This panel closes the right side of a floor-standing freeze dryer and lets out part of the warm air that carries off up to 750 W from its compressor and condenser, which stand in the lower half. Measured along the side from the cabinet's middle, with heights from the floor, the neighbouring front cheek ends 215 mm forward, the cabinet's rear face is 250 mm back, and the rear panel's edge lies 36.6 mm in from the side's outer face; the worktop's skirt ends at 718 mm and the frame's underside is at 72 mm. M5 nuts in the welded frame wait at ±168 mm, at heights of 107 and 687 mm; fingers must stay out, the 230 V machine's earth lead needs an M4 stud on the panel's inner face, 120 mm back at a height of 600 mm, and the shop makes 300 a year without press tools.

A panel that carries no load can be thin: 1.2 mm DC01 steel, turret punched, bent once and powder coated. It runs from 72 to 716 mm in height, 2 mm short of the worktop's skirt, and leaves a seam of 0.6 mm at the cheek.

At the rear it turns the corner with a 36 mm flange. That stiffens the long edge and moves the seam to the back, 0.6 mm from the rear panel.

The air leaves through 420 slots of 32 x 3 mm, all one punch tool, low down where the heat arises. Together they open about 395 cm². At 3 mm they keep fingers out, and the webs of 3.25 mm and 6 mm are well over the sheet's thickness. The screw holes are 6.5 mm for M5, so the panel can be shifted to even out its seams on a welded frame.

Screws on a powder coat are no sure earth. The M4 earth stud, a bought part that the program doesn't draw, is therefore welded on before coating, and its thread and flange are masked so that the lead's lug meets bare metal.

CAD program (FreeCAD, mm):

```python
"""Right panel: x runs rearward from the cabinet's middle, y up from the floor, z outward from the side's outer face."""

import FreeCAD as App
import Part
from FreeCAD import Vector
from math import sqrt

HALF_D = 250
BASE_Z = 72
PANEL_TOP = 716
SKIN = 1.2
SEAM_Y, SEAM, RETURN = -215, 0.6, 36
SIDE_SLOT, SIDE_PITCH, SIDE_GRID, SIDE_GRILLE_Z = (32, 3), (38, 6.25), (10, 42), 253
SIDE_SCREWS = [(u, z) for u in (-168, 168) for z in (107, 687)]
PANEL_HOLE = 6.5  # lets each panel be set on the welded frame


def bent():
    """Section of the sheet, with its return flange and rounded bend."""
    def at(x, z):
        return Vector(x, PANEL_TOP, z)

    end = SEAM_Y + SEAM
    cx, cz = HALF_D - 2 * SKIN, -2 * SKIN  # centre of the bend
    inner, outer = SKIN, 2 * SKIN
    k = sqrt(0.5)
    return Part.Face(Part.Wire([
        Part.makeLine(at(HALF_D, -RETURN), at(HALF_D, cz)),
        Part.Arc(at(HALF_D, cz), at(cx + outer * k, cz + outer * k), at(cx, 0)).toShape(),
        Part.makeLine(at(cx, 0), at(end, 0)),
        Part.makeLine(at(end, 0), at(end, -SKIN)),
        Part.makeLine(at(end, -SKIN), at(cx, -SKIN)),
        Part.Arc(at(cx, -SKIN), at(cx + inner * k, cz + inner * k), at(HALF_D - SKIN, cz)).toShape(),
        Part.makeLine(at(HALF_D - SKIN, cz), at(HALF_D - SKIN, -RETURN)),
        Part.makeLine(at(HALF_D - SKIN, -RETURN), at(HALF_D, -RETURN)),
    ]))


def grille(slot, pitch, grid, z):
    """The slots of a grille about x = 0, y = z."""
    length, width = slot
    r = width / 2
    a = length / 2 - r
    h = -2 * SKIN
    opening = Part.Face(Part.Wire([
        Part.makeLine(Vector(-a, -r, h), Vector(a, -r, h)),
        Part.Arc(Vector(a, -r, h), Vector(a + r, 0, h), Vector(a, r, h)).toShape(),
        Part.makeLine(Vector(a, r, h), Vector(-a, r, h)),
        Part.Arc(Vector(-a, r, h), Vector(-a - r, 0, h), Vector(-a, -r, h)).toShape(),
    ])).extrude(Vector(0, 0, 4 * SKIN))
    return [
        opening.translated(Vector((i - (grid[0] - 1) / 2) * pitch[0], z + (j - (grid[1] - 1) / 2) * pitch[1], 0))
        for i in range(grid[0])
        for j in range(grid[1])
    ]


def side_panel():
    """The bent sheet with its screw holes."""
    panel = bent().extrude(Vector(0, BASE_Z - PANEL_TOP, 0))
    holes = [Part.makeCylinder(PANEL_HOLE / 2, 4 * SKIN, Vector(u, z, -2 * SKIN)) for u, z in SIDE_SCREWS]
    return panel.cut(holes)


result = side_panel().cut(grille(SIDE_SLOT, SIDE_PITCH, SIDE_GRID, SIDE_GRILLE_Z))
Part.show(result)
```
